Our robot cools itself with a falling curtain of water. A small standpipe on top makes four jets, and we need the piece above that turns them into the curtain.

The standpipe ends in a flat shoulder, 28 in diameter; call that height zero. From it rises a solid M16 × 1.5 stud, 18 long, threaded from 3 mm up. The jets leave the 28 diameter level and square to each other. Each is 4 mm thick, with its middle 4 below the shoulder. Supply is up to 10 bar, so a jet pushes with at most about 25 N. The stud doesn't carry water, so nothing has to seal. It sits in radiant heat, smoke and dirty water. One per robot, 120 a year.

The jets fly outward and have to be bent down and spread, so I hang a sloping skirt in their way. The piece is round and threaded, which makes it a simple turned part. In 6061-T6 with an anodised surface it stands the wet.

The underside is flat out to a radius of 17, past the standpipe's shoulder. From there it falls 8 mm by a radius of 28, a slope of 36°. A jet's middle meets the slope at a radius of 22.5. Its lower edge is 6 below the shoulder, so the skirt still reaches 2 mm past it and no water shoots out level.

The outside is 60 in diameter. The body is 18 high, the same as the stud, and the M16 × 1.5 thread goes right through. That gives 15 mm of engagement, far more than four balanced jets of 25 N need, and the top ends flush.

The model, in build123d:

```python
"""Sprinkler cap. The jets strike its skirt, which spreads them to a falling curtain."""

from math import radians, sin, tan
from build123d import *

PORT_THREAD = 16


def trimmed(a, b, c, by):
    """The two points that lie `by` from corner b toward a and toward c."""
    return [b + (p - b).normalized() * by for p in (a, c)]


def outline(corners, plane=Plane.XY, chamfers=False):
    """A closed outline. A third number at a corner is its radius, or its chamfer."""
    points, runs = [Vector(c[0], c[1]) for c in corners], []
    for k, corner in enumerate(corners):
        a, b, c = points[k - 1], points[k], points[(k + 1) % len(points)]
        size = corner[2] if len(corner) > 2 else 0
        half = radians((a - b).get_angle(c - b)) / 2
        if not size:
            runs.append([b])
        elif chamfers:
            runs.append(trimmed(a, b, c, size))
        else:
            start, end = trimmed(a, b, c, size / tan(half))
            runs.append([start, b + ((start + end) / 2 - b).normalized() * (size / sin(half) - size), end])
    with BuildSketch(plane) as sketch:
        with BuildLine():
            for before, run in zip(runs[-1:] + runs, runs):
                if (before[-1] - run[0]).length > 1e-6:
                    Line(before[-1], run[0])
                if len(run) == 2:
                    Line(*run)
                if len(run) == 3:
                    ThreePointArc(*run)
        make_face()
    return sketch.sketch


def section(*corners):
    """Half section of a turned piece: (radius, z) or (radius, z, chamfer)."""
    return outline(corners, Plane.XZ, chamfers=True)


SPRINKLER_TIP = 18

with BuildPart() as cap:
    revolve(section((PORT_THREAD / 2, 0), (17, 0), (28, -8), (30, -8, 0.5), (30, SPRINKLER_TIP, 2), (PORT_THREAD / 2, SPRINKLER_TIP)), Axis.Z)

result = cap.part
```
